- Joins a ball nut to the flat steel carriage of a robot's lift slide.
- Datum: the screw's axis, upright, parallel to the carriage's face and 65 mm from it.
- Nut: body 50 mm across, 78 long, below a flange of 80 x 62 x 12 mm whose short side points at the carriage. Six M8 screws on a 65 mm circle, at 0, ±45, ±135 and 180° from the flange's long axis.
- The nut must be free to shift about 0.5 mm every way until it is in line, then be fixed.
- The arm pushes the carriage up with 4 to 7 kN, and with 22 kN at the drive's peak.
- Free room: 75 mm to either side of the axis, 66 mm away from the carriage.
- 120 a year.

The carriage pushes upward, so the nut's flange goes on top of the block. Force then passes from face to face, and the screws only hold the nut in place.

A piece of S235 flat bar, 90 x 97 mm, is sawn and welded to the carriage. It covers the 80 x 62 mm flange and ends 32 mm beyond the axis. The stock is 40 mm thick and is faced to 38 after welding, from the free end to 40 mm past the axis. Face and bore are cut in that state, square to the carriage's guide seats, because welding would pull a finished face out of true.

The bore is 51 mm, which gives the 50 mm body its 0.5 mm all round. Six M8 threads are 18 mm deep.

At the peak, 22 kN on a 65 mm lever bends the root with 1.43 kN m, or 60 MPa, well below the yield of S235. Between bore and screw holes the lever is only 23 mm, and the stress about 40 MPa.

The weld is weaker than the bar. Fillets of 4 mm throat above, below and on one side see about 92 MPa from bending at the peak, and bear some 200. On the other side the carriage ends 4 mm beyond the block, which leaves room only for a thin seam that is not counted. A facing that ran up to the carriage would cut away the top fillet, which takes the pull; the rest would then see well over 400 MPa. So the facing stops 40 mm from the axis, which clears the flange, and leaves the last 25 mm at the stock's 40 mm thickness.

The block also lies partly over a 9 mm clamping hole in the carriage, centred 1 mm below the block's underside and 25 mm to one side of the axis, and the lower weld would run into it. The carriage's designer is asked to drill that hole 15 mm lower, which leaves about 6 mm between it and the weld.

CAD program (CadQuery, mm):

```python
"""Lift nut block."""

import math
import cadquery as cq

PITCH = {3: 0.5, 4: 0.7, 5: 0.8, 6: 1, 8: 1.25, 10: 1.5, 12: 1.75, 16: 2, 20: 2.5}
CORE = {3: 2.5, 4: 3.3, 5: 4.2, 6: 5, 8: 6.8, 10: 8.5, 12: 10.2, 16: 14, 20: 17.5}
LEAD_IN = 0.5  # chamfer on seats, spigots and shaft ends
FLOAT = 1  # play of a nut or housing that is set in line before its screws are tightened


def ahead(p, length, angle):
    return p[0] + length * math.cos(math.radians(angle)), p[1] + length * math.sin(math.radians(angle))


RAIL_SEAT = 2
BLOCK_H = 45
BLOCK_SEAT = 4
POST_X = -216
LIFT_SCREW = (-345, -160)
NUT_D = 50
NUT_PCD = 65
NUT_ANGLES = (0, 45, 135, 180, 225, 315)
NUT_BLOCK_STOCK = 40
NUT_BLOCK_T = 38
NUT_BLOCK_FACED = 40  # from the screw's axis to where the facing stops, short of the top weld
NUT_BLOCK_W = 90
NUT_BLOCK_END = 32
LIFT_PLATE_T = 25
LIFT_PLATE_X = POST_X + RAIL_SEAT - BLOCK_H + BLOCK_SEAT  # its front face


def tapped(body, points, d, depth):
    return (
        body.pushPoints(points).hole(d, depth)
        .pushPoints(points).hole(CORE[d], depth + 3 * PITCH[d])
    )


def seat(body, d):
    """A bored seat with its lead-in."""
    return body.pushPoints([(0, 0)]).cskHole(d, d + 2 * LEAD_IN, 90)


reach = LIFT_PLATE_X - LIFT_PLATE_T - LIFT_SCREW[0]

block = (
    cq.Workplane("YZ")
    .polyline([
        (-NUT_BLOCK_END, -NUT_BLOCK_T),
        (reach, -NUT_BLOCK_T),
        (reach, NUT_BLOCK_STOCK - NUT_BLOCK_T),  # the root keeps the stock's thickness
        (NUT_BLOCK_FACED, NUT_BLOCK_STOCK - NUT_BLOCK_T),
        (NUT_BLOCK_FACED, 0),
        (-NUT_BLOCK_END, 0),
    ])
    .close()
    .extrude(NUT_BLOCK_W / 2, both=True)
    .copyWorkplane(cq.Workplane("XY"))
)
block = seat(block, NUT_D + FLOAT)
block = tapped(block, [ahead((0, 0), NUT_PCD / 2, a) for a in NUT_ANGLES], 8, 18)

result = block
```
